Each end of a CR2 cell in a small actuator needs a sprung connection to the circuit board above. Measure from the cell's axis, on the outer face of the plastic side plate.

- Cell ends lie 0.6 mm inside that face for the longest cell and 1.1 mm for the shortest. The cell slides in sideways, square to its axis.
- The plate stops 9.2 mm above the axis; below that the way to the cell is open.
- A plastic strap from 10.4 to 13.4 mm up leaves a channel 5.1 wide and 0.35 deep. The contact is pushed up through it, must stop positively and must stay.
- The board's underside is 21.4 mm up. It is 0.8 thick, with a 1.8 × 0.8 slot for soldering.
- The housing wall is 1.6 mm outside the face.
- Peak current 0.52 A. 400,000 a year, the same piece at both ends.

A flat spring that also solders suits 0.3 mm spring steel, nickel-plated, from a progressive die. The outline is symmetrical, so one stamping serves both ends.

The stem is 5 mm wide. Shoulders 7 mm across stop under the strap and give a fork somewhere to push. Above them, two barbs make it 5.4 wide and bite into the 5.1 channel. The top narrows to a 1.2 mm tail that stands 0.5 mm through the board.

Below the shoulders the leaf bends toward the cell at a 1.2 mm radius. It tapers from 5 to 2.6 mm, which spreads the bending along its length. A dimple 0.3 high makes a definite point of contact on the cell's axis.

Because the cell arrives sideways, the leaf ends in a paddle with a wing on each edge, turned 45° away from the cell to lead it in. The shape shown is the free leaf, without a cell. Bent only 1.9°, to where the longest cell ends, it would press with no force there and would miss the shortest cell by 0.5 mm. So the die bends it 9° further in at the root, to 10.9° in all. That puts the free dimple 1.45 mm further in, and gives about 3.7 N on the longest cell and 2.2 N on the shortest.

The part in CadQuery (millimetres):

```python
"""Cell contact. The strip lies on z = 0 with its tail toward +y; the leaf leaves y = 0 and bends up toward the cell.

y = 0 is 9.2 above the cell's axis, and the side plate's outer face is z = 0.3.
The heights among the constants count from a level 7.8 above that axis.
"""

import math
import cadquery as cq

FIT = 0.1  # between the top of the stem and the board
LEAD_IN = 0.3
CELL = (7.6, -7.8)
CELL_L = 27
PLATE_T = 1.3
SIDE_X = 12.8
SIDE_OUT = SIDE_X + PLATE_T
STRIP_T, STRIP_W, STRIP_BARB, BEND_R = 0.3, 5, 0.2, 1.2
BRIDGE_LOW = 2.6
BRIDGE_HIGH = 5.6
TAIL_W, TAIL_L, SHOULDER = 1.2, 1.3, 1
LEAF_ROOT = 1.4  # height at which the leaf bends toward the cell
DIMPLE_D, DIMPLE_H = 0.9, 0.3
LEAF_END_W, PADDLE_L, WING_ROOT, WING_L, WING_ANGLE = 2.6, 3.6, 1.7, 1.5, 45
LEAF_L = LEAF_ROOT - CELL[1]
LEAF_FREE = 9  # degrees further in without a cell, for the force on it
LEAF_ANGLE = math.degrees(math.asin((SIDE_OUT - DIMPLE_H - CELL_L / 2) / LEAF_L)) + LEAF_FREE  # as the die forms it
BOARD_Z = 13.6


def contact_stem():
    """The right edge of the contact's flat stem, from the leaf's root to the tail. A fork pushes under the shoulder, which stops on the strap; the barb keeps it there."""
    edge, stop, barb, top = STRIP_W / 2, BRIDGE_LOW - LEAF_ROOT, BRIDGE_HIGH - 0.5 - LEAF_ROOT, BOARD_Z - LEAF_ROOT
    return [(edge, stop - SHOULDER), (edge + SHOULDER, stop - SHOULDER), (edge + SHOULDER, stop), (edge, stop),
            (edge, barb - 1.6), (edge + STRIP_BARB, barb - 1.3), (edge + STRIP_BARB, barb - 0.8), (edge, barb),
            (edge, top - 1 - FIT), (edge - 1, top - FIT), (TAIL_W / 2, top - FIT), (TAIL_W / 2, top + TAIL_L - LEAD_IN), (TAIL_W / 2 - LEAD_IN, top + TAIL_L)]


def wing_point(radius, angle, out=0):
    """A point of the right wing's section: around the bend by an angle, then straight out."""
    a = math.radians(angle)
    return (WING_ROOT + radius * math.sin(a) + out * math.cos(a), -BEND_R + radius * math.cos(a) - out * math.sin(a))


stem = (
    cq.Workplane("XY")
    .polyline([(0, 0), (STRIP_W / 2, 0), *contact_stem(), (0, contact_stem()[-1][1])])
    .close()
    .extrude(STRIP_T)
    .mirror("YZ", union=True)
)

root = (0, STRIP_T + BEND_R), (-1, STRIP_T + BEND_R)
bend = cq.Workplane("XZ").rect(STRIP_W, STRIP_T, centered=(True, False)).revolve(LEAF_ANGLE, *root)

leaf = (
    cq.Workplane("XY")
    .polyline([(STRIP_W / 2, 0), (-STRIP_W / 2, 0), (-LEAF_END_W / 2, PADDLE_L / 2 - LEAF_L), (LEAF_END_W / 2, PADDLE_L / 2 - LEAF_L)])
    .close()
    .extrude(STRIP_T)
)

# A wing at each side leads the cell in
outer = BEND_R + STRIP_T
paddle = (
    cq.Workplane("XZ", origin=(0, PADDLE_L / 2 - LEAF_L, 0))
    .moveTo(0, STRIP_T)
    .lineTo(WING_ROOT, STRIP_T)
    .threePointArc(wing_point(outer, WING_ANGLE / 2), wing_point(outer, WING_ANGLE))
    .lineTo(*wing_point(outer, WING_ANGLE, WING_L))
    .lineTo(*wing_point(BEND_R, WING_ANGLE, WING_L))
    .lineTo(*wing_point(BEND_R, WING_ANGLE))
    .threePointArc(wing_point(BEND_R, WING_ANGLE / 2), (WING_ROOT, 0))
    .lineTo(0, 0)
    .close()
    .extrude(PADDLE_L)
    .mirror("YZ", union=True)
)

dimple = cq.Workplane(obj=cq.Solid.makeCone(DIMPLE_D / 2 + DIMPLE_H, DIMPLE_D / 2, DIMPLE_H)).translate((0, -LEAF_L, 0))
leaf = leaf.union(paddle).union(dimple.translate((0, 0, STRIP_T))).cut(dimple)
leaf = leaf.rotate((0, 0, STRIP_T + BEND_R), (-1, 0, STRIP_T + BEND_R), LEAF_ANGLE)

result = stem.union(bend).union(leaf)
```
